An angle sensor reads a servo's output shaft through a small magnet on the shaft's end. This part carries that magnet. All distances are in mm from the face of the sensor chip, along the shaft's axis.

- Magnet: disc 3 across and 1 thick, magnetised across; its near face at 0.6.
- Shaft: steel, end face at 2.2, with a bore of 3.2 that has a flat 1.2 from the axis and is 8.5 deep.
- Steel must stay at least 0.5 from the magnet's back, or it draws off the field.
- A bearing with a 5.0 bore surrounds the shaft from 2.3 on. The holder must not touch its ring.
- The magnet's angle to the shaft must not shift, at up to 158 rpm in both directions.
- It is fitted from the sensor's side, after the shaft is in place.
- Quantity: 50,000 a year.

The magnet has to be held off a steel shaft, so the holder must be non-magnetic. Plastic does that at the lowest cost. PBT-GF30 takes up little moisture, so the gap to the sensor stays steady, and it moulds well at this size.

A cup 4.8 mm across and 1.4 mm high stands against the shaft's end. It is narrower than the bearing's 5.0 mm bore, so it can't touch the ring. Its pocket is 3.12 mm wide and 0.8 mm deep. The magnet is bonded in and stands 0.2 mm proud, which puts its face at 0.6 mm from the chip and its back 0.6 mm from the steel.

A peg 3.0 mm long enters the shaft's bore. It is 0.12 mm under size for adhesive and has a flat to match the bore's, which sets the holder's angle to within about 7° either way; the bond then holds it. The magnet is round and so is its pocket, so its angle in the holder is fixed by its bond alone. The sensor's zero must therefore be set on each servo, after both bonds have cured. A chamfer on the peg's end eases assembly.

The part in FreeCAD (millimetres):

```python
"""Magnet holder. z = 0 is the cup's open face, 0.8 from the sensor chip's face, and z runs toward the shaft.
The depths whose names end in _Z count from the servo's rear face instead; there the chip's face lies at 8.1."""

import math

import FreeCAD as App
import Part
from FreeCAD import Vector

LEAD_IN = 0.3
BOND = 0.12
BOARD_Z, BOARD_THICK = 6.4, 0.8
REAR_JOINT_Z = BOARD_Z + BOARD_THICK
OUTPUT_REAR_Z = 10.3
OUTPUT_BORE = 3.2
OUTPUT_BORE_FLAT = 1.2
CHIP, SENSOR_GAP = (3, 3, 0.9), 0.6  # QFN-16
OUTPUT_MAGNET_D = 3
MAGNET_THICK = 1
MAGNET_Z = REAR_JOINT_Z + CHIP[2] + SENSOR_GAP
HOLDER_D, HOLDER_PEG, MAGNET_PROUD = 4.8, 3.0, 0.2  # narrower than the bearing's bore, so it takes no end load


def keyed_outline(diameter, flat, play=0.0):
    """A round with one flat, that far from its axis."""
    radius = (diameter + play) / 2
    x = flat + play / 2
    y = math.sqrt(radius**2 - x**2)
    arc = Part.Arc(Vector(x, y, 0), Vector(-radius, 0, 0), Vector(x, -y, 0))
    line = Part.LineSegment(Vector(x, -y, 0), Vector(x, y, 0))
    return Part.Face(Part.Wire([arc.toShape(), line.toShape()]))


cup = OUTPUT_REAR_Z - MAGNET_Z - MAGNET_PROUD
outline = keyed_outline(OUTPUT_BORE, OUTPUT_BORE_FLAT, -BOND).translated(Vector(0, 0, cup))
peg = outline.extrude(Vector(0, 0, HOLDER_PEG))
peg = peg.makeChamfer(LEAD_IN, [e for e in peg.Edges if e.CenterOfMass.z > cup + HOLDER_PEG - 0.01])
holder = peg.fuse(Part.makeCylinder(HOLDER_D / 2, cup)).removeSplitter()
holder = holder.cut(Part.makeCylinder((OUTPUT_MAGNET_D + BOND) / 2, MAGNET_THICK - MAGNET_PROUD))

result = holder
Part.show(result)
```
